A robot arm's elbow belt is tightened by an M4 x 35 screw that pushes a sliding motor carrier along the upper link, and this part is the fixed abutment for that screw. It sits on the link's flat back, 22 mm wide, over two 4.5 mm holes in a 3 mm web at 0 and +11.5 mm; the screw's axis runs along the link's centreline 8 mm above the back, its head is on the plus side, and the carrier's end comes as near as -20 mm. The screw pushes back with 220 N when set and up to 330 N at the drive's peak, for years, indoors; fifty a year.

A 330 N push 8 mm above the link wants to tip the block, so it has a long foot, from -15 to +17 mm, and a 10 mm thick tower above the first hole. It prints in PETG on its foot.

That puts the layers across the tower's load, so a screw from behind the link enters a brass insert in the tower and holds it down. The insert is 5 mm long and ends below the tension screw's hole.

The tension thread is a steel nut on the carrier's side. The push seats it against the tower, and a pocket 1.5 mm deep stops it turning. The nut's face is chamfered and may bear on a ring only 5.9 mm across, round the 4.5 mm hole. That is 11.4 mm², so the pressure under it is up to 330 / 11.4 = 29 MPa at the peak and 220 / 11.4 = 19 MPa for years. PETG yields at about 45 MPa, so the tower holds, but it will creep a little under the lasting load: check the belt's tension after the first weeks and reset it with the screw.

The second foot screw is countersunk flush with the 4 mm foot, because the tension screw's head passes only 0.5 mm above it.

The model, in CadQuery:

```python
"""Tension block."""

import math

import cadquery as cq

CLEAR = {2.5: 2.9, 3: 3.4, 4: 4.5, 6: 6.6}  # ISO 273, medium
SUNK_HEAD = {3: (6.72, 1.86, 2), 4: (8.96, 2.48, 2.5)}  # ISO 10642
NUT_TRAP = 7.3
INSERT_D = 5
BAR_W = 22
BLOCK_FOOT = (-15, 17)
BLOCK_FOOT_T = 4
BLOCK_TOWER = 10
BLOCK_H = 14
TENSION_Z = 8
BLOCK_SCREW, TENSION_POCKET = 11.5, 1.5

foot = cq.Workplane("XY", origin=(BLOCK_FOOT[0], 0, 0)).box(
    BLOCK_FOOT[1] - BLOCK_FOOT[0], BAR_W, BLOCK_FOOT_T, centered=(False, True, False)
)
tower = cq.Workplane("XY").box(BLOCK_TOWER, BAR_W, BLOCK_H, centered=(True, True, False))
tension_face = cq.Workplane("YZ", origin=(-BLOCK_TOWER / 2, 0, TENSION_Z))
tension_bore = tension_face.circle(CLEAR[4] / 2).extrude(BLOCK_TOWER)
nut_pocket = tension_face.polygon(6, NUT_TRAP / math.cos(math.pi / 6)).extrude(TENSION_POCKET)
insert_bore = cq.Workplane("XY").circle(INSERT_D / 2).extrude(TENSION_Z)

tensioner = (
    foot.copyWorkplane(cq.Workplane("XY", origin=(0, 0, BLOCK_FOOT_T)))
    .pushPoints([(BLOCK_SCREW, 0)])
    .cskHole(CLEAR[4], SUNK_HEAD[4][0], 90)
    .union(tower)
    .cut(tension_bore)
    .cut(nut_pocket)
    .cut(insert_bore)
)

result = tensioner
```
